- Ties two upright plates together under a pallet shuttle's lifting bar and supports the bar's middle.
- The plates are 12 mm thick, with inner faces 66 mm apart.
- Midway between them a round post, 44 mm across and 25 mm tall, stands between the bar and this part. An M8 screw comes down through bar and post.
- Worst load: a narrow pallet runner on the bar's centreline puts 4.3 kN through one post.
- The whole group rises and falls by 40 mm.
- 800 pieces a year.

This is a short beam across 66 mm with the post in the middle. I mill it from S355 flat bar, 66 × 44 × 12. The width matches the post, so the post stands fully on it.

Taken as freely supported, 4.3 kN × 66 / 4 gives 71 N m. Less the 8 mm hole, the section is 36 × 12, and the stress is about 82 MPa. A thinner bar would also leave little room for the threads in the ends.

Each end face has two M6 threads, 24 mm apart and 10 deep, for screws through the upright plates. Two to an end stop the yoke from rolling. The end faces are milled, because they set the distance between the plates.

The middle hole is threaded M8 for the post's screw, so no nut is needed underneath.

The part in CadQuery (millimetres):

```python
"""Bar yoke."""

import cadquery as cq

POST_D = 44
BAR_CAM_X = 39
BAR_CAM_T = 12
BAR_YOKE_T = 12
BAR_YOKE_SCREW = 12
PITCH = {3: 0.5, 4: 0.7, 5: 0.8, 6: 1, 8: 1.25, 10: 1.5, 12: 1.75}


def tap(wp, size, depth):
    """A blind thread, drilled three pitches deeper."""
    return wp.cboreHole(round(size - PITCH[size], 1), size, depth, depth + 3 * PITCH[size])


half = BAR_CAM_X - BAR_CAM_T / 2
yoke = (
    cq.Workplane("XY")
    .box(2 * half, POST_D, BAR_YOKE_T, centered=(True, True, False))
    .faces(">Z")
    .workplane()
    .hole(8)
)
for side in ("<X", ">X"):
    screws = (
        yoke.faces(side)
        .workplane(centerOption="CenterOfBoundBox")
        .pushPoints([(-BAR_YOKE_SCREW, 0), (BAR_YOKE_SCREW, 0)])
    )
    yoke = tap(screws, 6, 10)

result = yoke
```
